The battery basket is built from two 2 mm end plates that must stand 448 mm apart, inner face to inner face. Six identical members join them. Each plate has a 5.5 mm hole for every member.

Two of the six also hold up the basket's floor, whose underside lies 5 mm above the hole centres. A 14 kg battery, 360 mm long, stands on that floor midway between the plates. Allow for a landing at twice its weight, shared by the two: 137 N each. The others only hold the plates apart and together. Everything is exposed to spray and washing. At six per basket and two baskets per aircraft, we need 720 a year.

The member works as spacer, tie and beam, and a solid round rod with a thread in each end does all three. I saw 10 mm 6061 bar to 448 mm. Its ends are then the faces that set the distance between the plates, so they must be square.

The 10 mm diameter puts the top of the rod exactly at the floor's underside. As a beam, 137 N spread over the battery's 360 mm gives 9.2 N m at the middle, or 94 MPa in the round section. That is well under what 6061-T6 can bear, so I use the same rod in all six places.

Each end is tapped M5, 12 mm deep. An M5 × 12 screw through the 2 mm plate then holds in 10 mm of thread, twice its diameter. Nothing else is machined. The rod is anodised against the spray.

The part in FreeCAD (millimetres):

```python
"""Basket rod."""

import FreeCAD as App
import Part
from FreeCAD import Vector

Z = Vector(0, 0, 1)
PITCH = {3: 0.5, 4: 0.7, 5: 0.8, 6: 1.0, 8: 1.25, 10: 1.5, 12: 1.75}  # ISO metric coarse
LEG_Y = 250
CLAMP_PAD = 24
BASKET_T = 2
BASKET_Y = LEG_Y - CLAMP_PAD - BASKET_T
ROD_D = 10


def drill(shape, holes):
    """Cuts a list of bores; under a thread the tap drill runs three pitches on."""
    for kind, d, at, along, depth in holes:
        shape = shape.cut(Part.makeCylinder(d / 2, depth, at, along))
        if kind == "tap":
            shape = shape.cut(Part.makeCylinder(tap_drill(d) / 2, depth + 3 * PITCH[d], at, along))
    return shape


def tap_drill(d):
    return round(d - PITCH[d] + 0.001, 1)


# kind (drill, ream or tap), d, at, along, depth
ROD_HOLES = [
    ("tap", 5, Vector(0, 0, 0), Z, 12),
    ("tap", 5, Vector(0, 0, 2 * BASKET_Y), -Z, 12),
]

rod = Part.makeCylinder(ROD_D / 2, 2 * BASKET_Y)
rod = drill(rod, ROD_HOLES)

result = rod
Part.show(result)
```
